This part sits on the end of a stator tooth and carries the coil round it. There are twelve teeth with two ends each, so 24,000 a year. Use one design for both ends if you can.

Datum: the tooth's end face and centre line, with radii from the shaft axis.

- Tooth: 6 wide, from radius 26.2 to 41.2. The yoke behind it has two 1.6 holes at radius 43, 7.5 to either side.
- Slot liners along the tooth's sides stand out by 3.
- Coil: wire 1.26 across, up to four layers, pulled tight. At the motor's rear its two ends stand up 16.2 above the tooth, at radius 42.1, at +3.9 and −7.7 across.
- At the rear a circuit board rests 13 above the tooth. Its 2.0 locating hole is at radius 42.5, +7.7 across, and the board is 2 thick.
- The rotor's space begins inside radius 24.2.

Windings reach about 140 °C, and resin is poured round everything.

Tight wire at 140 °C would make many plastics creep, so I use PPS with 40% glass. At 24,000 a year a mould pays, and one shape serves both ends.

Over the tooth lies a saddle: straight sides 3.4 high, for the liners to lie against, then a half-round of almost 3 mm radius, so the wire bends without a sharp corner. It is hollow underneath, with a wall of 1.3.

Two flanges 13 high hold the coil and meet the board. The inner one is 10 wide and ends at radius 24.7, clear of the rotor's space. The outer one is 19.2 wide. Its two posts are 2.8 thick, and each has a groove that holds one wire end in line with its hole in the board. A tapered 1.8 peg, 5 high, enters the board before the wires do.

Two 1.5 feet locate the part in the yoke. The flanges have 0.75° of draft.

The model, in OpenSCAD:

```openscad
// Tooth insulator. Stands on a tooth's end, x outward, with the tooth's own outline, so that the liners lie against its sides. At the rear the tails are laid into its two grooves.

$fn = 96;
eps = 0.01;

TOOTH_W = 6;
TIP_BACK = 26.2;
TOOTH_ROOT = 41.2;
LINER_T = 0.25;
WIRE = 1.2;
ENAMEL = 0.06;
WIRE_PITCH = 1.28;
TAIL_X = 42.1;
FLANGE_H = 13;
FLANGE_T = 1.5;
INNER_FLANGE_W = 10;
OUTER_FLANGE_W = 19.2;
DRAFT = 0.75;
SADDLE_WALL = 1.3;
PLINTH = 3.4;
POST_T = 2.8;
POST_W = 3.7;
GROOVE_FLOOR = 3.5;
// two feet locate each insulator in the yoke
FOOT_X = 43;
FOOT_Y = 7.5;
FOOT_D = 1.5;
FOOT_L = 2.5;
PEG_D = 1.8;
PEG_H = 5;

FLANGE_INSET = FLANGE_H * tan(DRAFT);
EDGE_R = 0.4;

// The round solid of this half section, about z: the peg or a foot.
module bit(corners) {
    rotate_extrude() polygon(corners);
}

FEET = [[FOOT_X, FOOT_Y], [FOOT_X, -FOOT_Y]];

function layer_y(layer) = TOOTH_W / 2 + LINER_T + WIRE_PITCH * (layer + 0.5);

WIRE_D = WIRE + ENAMEL;
TAILS = [[TAIL_X, layer_y(0)], [TAIL_X, -layer_y(3)]];  // start and finish
PEG = [TAIL_X + 0.4, layer_y(3)];

// A block of the flange's height that narrows upward, its upright edges rounded.
module drafted(from, to, radius = 0) {
    module section(inset) {
        low = from + [inset + radius, inset + radius];
        high = to - [inset + radius, inset + radius];
        if (radius > 0)
            offset(r = radius) translate(low) square(high - low);
        else
            translate(low) square(high - low);
    }
    hull() {
        linear_extrude(eps) section(0);
        translate([0, 0, FLANGE_H - eps]) linear_extrude(eps) section(FLANGE_INSET);
    }
}

// Half a round on a drafted plinth, across the tooth.
module saddle(half_width, length, below = 0) {
    radius = half_width - PLINTH * tan(DRAFT);
    foot = half_width + below * tan(DRAFT);
    rise = radius - 0.03;
    arc_r = (radius * radius + rise * rise) / (2 * rise);
    rotate([90, 0, 90]) linear_extrude(length) {
        polygon([[-radius, PLINTH], [-foot, -below], [foot, -below], [radius, PLINTH]]);
        translate([0, PLINTH + rise - arc_r]) circle(arc_r);
    }
}

module saddle_hollow() {
    intersection() {
        translate([TIP_BACK, 0, 0])
            saddle(TOOTH_W / 2 - SADDLE_WALL, TOOTH_ROOT - TIP_BACK, below = 2 * eps);
        translate([0, 0, -eps])
            drafted([TIP_BACK, -TOOTH_W / 2], [TOOTH_ROOT, TOOTH_W / 2]);
    }
}

// The flange with its two posts: each holds one of the coil's tails, and the wider one also carries the peg.
module outer_flange() {
    end = OUTER_FLANGE_W / 2;
    inner = TAILS[0][1] - POST_W / 2;
    near = TOOTH_ROOT + FLANGE_T;
    far = TOOTH_ROOT + POST_T;

    drafted([TOOTH_ROOT, -end], [far, POST_W - end], EDGE_R);
    drafted([TOOTH_ROOT, inner], [far, end], EDGE_R);

    // the web runs into both posts, and the gap between them widens upward
    difference() {
        drafted([TOOTH_ROOT, POST_W - end - 1], [near + 0.5, inner + 1]);
        hull() {
            translate([near, POST_W - end, -eps])
                cube([POST_T, inner - POST_W + end, 2 * eps]);
            translate([0, 0, FLANGE_H - eps]) linear_extrude(2 * eps)
                offset(r = FLANGE_INSET)
                    translate([near, POST_W - end]) square([POST_T, inner - POST_W + end]);
        }
    }
}

// A slot for one tail, open toward the coil and slightly wider at the top.
module groove() {
    hull()
        for (x = [0, -2 * WIRE_D])
            translate([x, 0, 0])
                cylinder(h = FLANGE_H, r1 = WIRE_D / 2, r2 = WIRE_D / 2 + FLANGE_H * tan(0.5));
}

module insulator() {
    difference() {
        union() {
            drafted([TIP_BACK - FLANGE_T, -INNER_FLANGE_W / 2], [TIP_BACK, INNER_FLANGE_W / 2], EDGE_R);
            outer_flange();
            translate([TIP_BACK - 0.5, 0, 0])
                saddle(TOOTH_W / 2, TOOTH_ROOT - TIP_BACK + 1);
        }
        saddle_hollow();
        for (tail = TAILS)
            translate([tail[0], tail[1], GROOVE_FLOOR]) groove();
    }
    translate([PEG[0], PEG[1], FLANGE_H])
        bit([[0, -eps], [PEG_D / 2, -eps], [PEG_D / 2, 0], [PEG_D / 2 - 0.04, PEG_H - 1], [PEG_D / 4, PEG_H], [0, PEG_H]]);
    for (foot = FEET)
        translate(foot)
            bit([[0, eps], [0, -FOOT_L], [FOOT_D / 2 - 0.3, -FOOT_L], [FOOT_D / 2, 0.5 - FOOT_L], [FOOT_D / 2, eps]]);
}

insulator();
```
